A robot arm stands on a round steel column, 140 mm outside and 6 mm thick. Your part ends the column and receives the arm.

All positions are from the column's axis. The arm's base is 150 mm square with 4 mm corners and has a flange 8 mm thick. Four M8 screws come down through it at the corners of a 120 mm square. Two 8 mm pins, at (67, -46) and (-67, 46), must bring a replacement arm back to the same place; they should stand 6 mm up into the flange.

In a hard move the arm tips with 330 N m, in any direction. The finished face has to be flat enough that the base isn't strained when it is bolted down. Nothing may stick out beyond the base. Expect 200 a year.

With the arm leaning toward a corner, one screw takes most of the load: 330 / 0.17 = 1.9 kN. It pulls 15 mm outside the column, so the overhanging corner must not bend.

S235 plate welds directly to the column. At 10 mm thick, with some 40 mm of width working, the corner sees 1945 x 15 / 667 = 44 MPa. The screws also get 10 mm of thread, more than their diameter, so no nuts are needed underneath.

The plate is laser-cut from 12 mm stock to 149.5 mm square with 4 mm corners, just inside the base. It is welded on first. Then the top is faced down to 10 mm thickness, because welding pulls it out of flat, and the holes are finished in the same setting.

The pin holes are reamed to 7.98 mm, so the pins are a press fit and stay in the pedestal when the arm is lifted. A 16 mm pin sits 10 mm in the plate. All holes lie outside the column's wall and go right through.

CAD program (build123d, mm):

```python
"""Pedestal top."""

from build123d import *

Z = Vector(0, 0, 1)
PITCH = {2: 0.4, 3: 0.5, 4: 0.7, 5: 0.8, 6: 1, 8: 1.25, 10: 1.5, 12: 1.75, 16: 2}
TAP_DRILL = {3: 2.5, 4: 3.3, 5: 4.2, 6: 5, 8: 6.8, 10: 8.5, 12: 10.2, 16: 14}
BASE_SIDE = 150
BASE_BOLTS = 120
BASE_PINS = ((67, -46), (-67, 46))
BASE_PIN = (8, 16)
PEDESTAL_TOP = 10
HOLES = []  # the hole table of what has been built, for the drilling programs


def corners(x, y, z=0):
    return [Vector(sx * x / 2, sy * y / 2, z) for sx in (-1, 1) for sy in (-1, 1)]


def outline(plane, points):
    """A closed sketch through (u, v) corners; a third number chamfers that corner."""
    path = []
    for before, here, after in zip(points[-1:] + points[:-1], points, points[1:] + points[:1]):
        corner = Vector(here[:2])
        path += [corner + (Vector(other[:2]) - corner).normalized() * here[2] for other in (before, after)] if len(here) > 2 else [corner]
    if sum(a.cross(b).Z for a, b in zip(path, path[1:] + path[:1])) < 0:
        path.reverse()
    with BuildSketch(plane) as sketch:
        Polygon(*path, align=None)
    return sketch.sketch


def holes(places, along, d, depth, tap=False, blind=False, ream=False, sink=0, bore=None, pitch=None):
    """Drills from each place along a direction ("in": toward the axis given with it). bore: a counterbore (diameter, depth). A blind hole ends in the drill's point."""
    tools = []
    drill = (d - pitch if pitch else TAP_DRILL[d]) if tap else d - 0.2 if ream else d
    reach = depth + (2 * (pitch or PITCH[d]) if tap else 1 if ream else 0) * blind
    mouth = [(bore[0], 0), bore, (d, bore[1])] if bore else [(sink, 0), (d, (sink - d) / 2)] if sink else [(d, 0)]
    tip = [(drill, depth), (drill, reach)] * (reach > depth) + [(0, reach + 0.3 * drill * blind)]
    tool = Solid.revolve(outline(Plane.XZ, [(u / 2, v) for u, v in [(0, 0), *mouth, (d, depth), *tip]]).face(), 360, Axis.Z)
    for at in map(Vector, places):
        way = (along[1] * at.dot(along[1]) - at).normalized() if isinstance(along, tuple) else along
        tools.append(Plane(at, z_dir=way).location * tool)
        HOLES.append(dict(at=at, along=way, d=d, depth=depth, drill=drill, reach=reach, tap=tap, blind=blind, ream=ream, sink=sink, bore=bore, pitch=pitch))
    add(tools, mode=Mode.SUBTRACT)


def make_plate(x, y, thickness, radius=0, places=(), hole=0):
    """A flat rectangle with cut holes: covers and panels."""
    with BuildPart() as plate:
        with BuildSketch():
            RectangleRounded(x, y, radius) if radius else Rectangle(x, y)
            if places:
                with Locations(*places):
                    Circle(hole / 2, mode=Mode.SUBTRACT)
        extrude(amount=thickness)
    return plate.part


with BuildPart() as top:
    add(make_plate(BASE_SIDE - 0.5, BASE_SIDE - 0.5, PEDESTAL_TOP, 4))
    holes(corners(BASE_BOLTS, BASE_BOLTS, PEDESTAL_TOP), -Z, 8, PEDESTAL_TOP, tap=True)
    holes([(x, y, PEDESTAL_TOP) for x, y in BASE_PINS], -Z, BASE_PIN[0] - 0.02, PEDESTAL_TOP, ream=True)

result = top.part
```
